Background: a robot's battery is pushed up through a hole in the floor, and foam on the door below presses it upwards. Two of these parts, one near each end, hold it from above. Two are needed a year.

- Pack: 92 wide, 72 long, 50 high, 740 g; its underside is level with the floor's top when fitted.
- Foam: two pads, each 38 × 70 mm and 7 mm thick, squeezed to 5 mm under the pack.
- It must find its place sideways and lengthwise without tools, with about half a millimetre of play.
- Floor: M3 threads 53.5 mm to either side of the pack's centre line, 30.5 mm from its middle lengthwise.
- The pack's upper side must stay free in the middle for its plug.
- If the robot rolls over, the pack hangs in these parts.

The pack needs a stop above, at both sides and at its end. A bridge does all of this in one piece, and sintered PA12 suits two pieces a year; it also doesn't conduct beside the battery's plug.

The bridge is 16 mm wide and 2 mm thick, with 93 mm between its legs: 0.5 mm a side for the pack. A lip, 2 mm thick and 8 mm deep, hangs down along the outer edge. It stops the pack lengthwise, again with 0.5 mm, and stiffens the top. The second piece is turned round, so that the two lips enclose the pack.

Upside down, each bridge carries 3.6 N of the pack's weight, and the foam pushes harder, whichever way up the robot is. Soft foam gives about 5 kPa at this squeeze: 2 × 38 × 70 × 0.005 = 27 N, or 13 N a bridge. With all 17 N in its middle, the bridge without its lip would bend at 17 × 93 / 4 / 10.7 = 37 MPa, too near the 45 MPa or so at which sintered PA12 breaks, for a load that stays on. The lip raises the section modulus from 10.7 to about 40 mm³, and the stress falls to 10 MPa. The pads must be of soft foam: a firm one can push ten times as hard. The feet are 4 mm thick, with one 3.4 mm hole each for an M3 screw.

The part in FreeCAD (millimetres):

```python
"""Battery strap. The origin lies on the floor's top, midway between the strap's two screws; the lip is at +y.
BATTERY_Y is the pack's middle in the robot's own coordinates."""

import FreeCAD as App
import Part
from FreeCAD import Vector

BATTERY = (92, 72, 50)
BATTERY_Y = 76
BAY, STRAP, STRAP_LIP = (BATTERY[0] + 1, BATTERY[1] + 1), (16, 2), 8  # the pack comes in from below, and two foam pads on the door press it into two straps
STRAP_SPOTS = [(s * (BAY[0] / 2 + 7), BATTERY_Y + k * (BAY[1] / 2 - STRAP[0] / 2 + STRAP[1])) for k in (-1, 1) for s in (-1, 1)]


def block(x, y, z):
    """A box between these limits; a single number stands for plus and minus."""
    spans = [sorted(v) if isinstance(v, tuple) else (-v, v) for v in (x, y, z)]
    return Part.makeBox(*(b - a for a, b in spans), Vector(*(a for a, b in spans)))


def mirrored(half, axis=0):
    """A closed outline from the half that has the given coordinate positive."""
    return half + [(-u, v) if axis == 0 else (u, -v) for u, v in reversed(half)]


half, (width, wall) = BAY[0] / 2, STRAP
outline = mirrored([(half + wall, BATTERY[2] + wall), (half + wall, 4), (half + 12, 4), (half + 12, 0)])
points = [Vector(x, -width / 2, z) for x, z in outline]
strap = Part.Face(Part.makePolygon(points + points[:1])).extrude(Vector(0, width, 0))
strap = strap.cut(block(half, width, (0, BATTERY[2])))
strap = strap.fuse(block(half, (width / 2 - wall, width / 2), (BATTERY[2] - STRAP_LIP, BATTERY[2])))  # lip over the pack's end
strap = strap.removeSplitter()
for x, _ in STRAP_SPOTS[:2]:
    strap = strap.cut(Part.makeCylinder(3.4 / 2, 4, Vector(x, 0, 0)))

result = strap
Part.show(result)
```
